This wheel turns the drum of a wine press at 1 rpm, in both directions, by a roller chain ISO 606 24B-1. A 15-tooth pinion drives the chain with 4,000 N·m, and the drum needs 25 kN·m, with peaks of 40 kN·m; allow 4% loss.

It bolts to a flat disc of 990 mm diameter on the drum's end. Measured from the axis, the disc has a register of 859.6 mm diameter, 4 mm high, and twelve M16 threads on a 924 mm circle. Hand holes in the disc reach out to 380 mm radius and must stay open for service. A cover leaves 658 mm above the axis for wheel and chain. The wheel runs in a damp housing with a brushed-on lubricant. Twenty are needed a year.

The torque sets the teeth: 25,000 / (4,000 × 0.96) × 15 = 97.7, so 98. At 38.1 mm pitch that makes a pitch diameter of 1,189 mm and about 1,206 mm over the tips, inside the cover.

The wheel is a ring, not a full disc. Its 860 mm bore centres on the register with 0.2 mm of play all round and leaves the hand holes free. The ring weighs about 95 kg, less than half of a solid plate.

At the 40 kN·m peak each of the twelve bolts passes on 40,000 / 0.462 / 12 = 7.2 kN from the torque. The chain pulls on one side only, with 40,000 / 0.594 = 67.3 kN, which adds 5.6 kN per bolt: 12.8 kN at the worst place. The bolts' holes are 17.5 mm, so friction must carry this. A stainless M16 bolt (A2-70) clamps with about 50 kN and holds only 7.5 kN at a friction of 0.15. With bolts alone the wheel would slip on the disc at the peak, and reversing would work them loose.

So four hardened dowel pins of 16 mm carry the torque, 90° apart on the 924 mm circle and midway between bolts. The wheel comes with holes of 15.7 mm; once it is plated and bolted on, they are drilled on through the disc and reamed to 16 H7 in both. Retaining compound keeps the pins from creeping out. The disc's designer is asked to leave these four places free, behind the disc too. Even without friction each pin takes at most (86.6 + 67.3) / 4 = 38.5 kN, or 191 MPa in shear, which a hardened pin bears.

The ring is cut from C45 plate and turned, then teeth and holes are milled; for 20 a year that needs no special cutter. The teeth are 24 mm wide, to enter the chain's 25.4 mm, and are relieved by 3 mm on each side toward the tips so that the chain runs on. Zinc plating keeps off rust.

CAD program (CadQuery, mm):

```python
"""Chain wheel."""

from math import cos, pi, radians, sin, tan
import cadquery as cq

PITCH = 38.1
ROLLER_D = 25.4
TOOTH_W = 24
WHEEL_TEETH = 98
WHEEL_BORE_R = 430
WHEEL_BOLT_R = 462
WHEEL_BOLTS = 12
DOWEL_D = 16  # H7, drawn as reamed through wheel and disc together; the wheel comes with 15.7
DOWELS = 4


def polar(r, angle):
    return r * cos(radians(angle)), r * sin(radians(angle))


WHEEL_BOLT_POINTS = [polar(WHEEL_BOLT_R, 360 * (k + 0.5) / WHEEL_BOLTS) for k in range(WHEEL_BOLTS)]
DOWEL_POINTS = [polar(WHEEL_BOLT_R, 360 * k / DOWELS) for k in range(DOWELS)]  # midway between bolts


def pitch_radius(teeth):
    return PITCH / 2 / sin(pi / teeth)


def tip_radius(teeth):
    return pitch_radius(teeth) * cos(pi / teeth) + 9


def tooth_gap(teeth):
    """A roller seat of 0.505 d on the root circle of ISO 606, with straight flanks up to the tips; it lies on +x."""
    seat, flank = 0.505 * ROLLER_D, radians(22 + 135 / teeth)
    centre, tip = pitch_radius(teeth) - ROLLER_D / 2 + seat, tip_radius(teeth)
    root = centre - seat / sin(flank)
    x, y = centre - seat * sin(flank), seat * cos(flank)
    half = (tip - root) * tan(flank)
    return [(tip, -half), (x, -y), (centre - seat, 0), (x, y), (tip, half)]


def sprocket_outline(teeth):
    outline = cq.Workplane("XY")
    for k in range(teeth):
        c, s = polar(1, 360 * k / teeth)
        start, low, bottom, high, end = [(x * c - y * s, x * s + y * c) for x, y in tooth_gap(teeth)]
        outline = outline.lineTo(*start) if k else outline.moveTo(*start)
        outline = outline.lineTo(*low).threePointArc(bottom, high).lineTo(*end)
    return outline.close()


def rim_outline(teeth):
    """The teeth are relieved on both sides, so that the chain runs on."""
    r = tip_radius(teeth)
    return [(r - 14, 0), (r, 3), (r, TOOTH_W - 3), (r - 14, TOOTH_W)]


bolt_holes = cq.Workplane("XY").pushPoints(WHEEL_BOLT_POINTS).circle(17.5 / 2).extrude(TOOTH_W)
dowel_holes = cq.Workplane("XY").pushPoints(DOWEL_POINTS).circle(DOWEL_D / 2).extrude(TOOTH_W)

result = (
    cq.Workplane("XZ")
    .polyline([(WHEEL_BORE_R, 0), *rim_outline(WHEEL_TEETH), (WHEEL_BORE_R, TOOTH_W)])
    .close()
    .revolve(360, (0, 0, 0), (0, 1, 0))
    .intersect(sprocket_outline(WHEEL_TEETH).extrude(TOOTH_W))
    .cut(bolt_holes)
    .cut(dowel_holes)
)
```
